Two aluminium housing halves enclose the chamber of a vane actuator. Where they meet, this part keeps the air in.

- Groove: ring-shaped, in the end of one half's spigot; mean radius 28.8 mm, 2.4 mm wide, 1.4 mm deep.
- The other half closes the groove with a flat turned face, metal to metal.
- Pressure acts from inside: 1.0 MPa in service, 1.5 MPa at proof.
- Nothing slides; the joint is closed once, by four screws.
- It must lie in the open groove by itself during assembly.
- 5 to 60 °C, with traces of grease.
- 20,000 a year.

The joint is static and greasy, so a plain nitrile ring is enough. It is pressed to its own section, because the groove is shallow and the ring should lie flat in it while the housing is open.

The section is 1.8 mm high in a 1.4 mm groove. Closing the halves squeezes it by 0.4 mm, or 22%, and the metal faces limit that squeeze however hard the screws pull.

Width is 1.7 mm in a 2.4 mm groove. With its edges rounded by 0.6 mm, the section is about 2.75 mm² in a groove of 3.36 mm², so the rubber can spread without holding the halves apart.

The mould parts half way up the sides. Any flash then faces the groove's side walls and stays off the two sealing faces.

CAD program (FreeCAD, mm):

```python
"""Joint seal."""

import FreeCAD as App
import Part
from FreeCAD import Vector

EDGE_R = 0.6
JOINT_SEAL_R = 28.8
JOINT_SEAL_W, JOINT_SEAL_H = 1.7, 1.8


def joint_band(width, height):
    base = Vector(0, 0, -height / 2)
    outer = Part.makeCylinder(JOINT_SEAL_R + width / 2, height, base)
    inner = Part.makeCylinder(JOINT_SEAL_R - width / 2, height, base)
    return outer.cut(inner)


def make_joint_seal():
    band = joint_band(JOINT_SEAL_W, JOINT_SEAL_H)
    rims = [e for e in band.Edges
            if isinstance(e.Curve, Part.Circle)
            and abs(abs(e.CenterOfMass.z) - JOINT_SEAL_H / 2) < 1e-4]
    return band.makeFillet(EDGE_R, rims)


result = make_joint_seal()
Part.show(result)
```
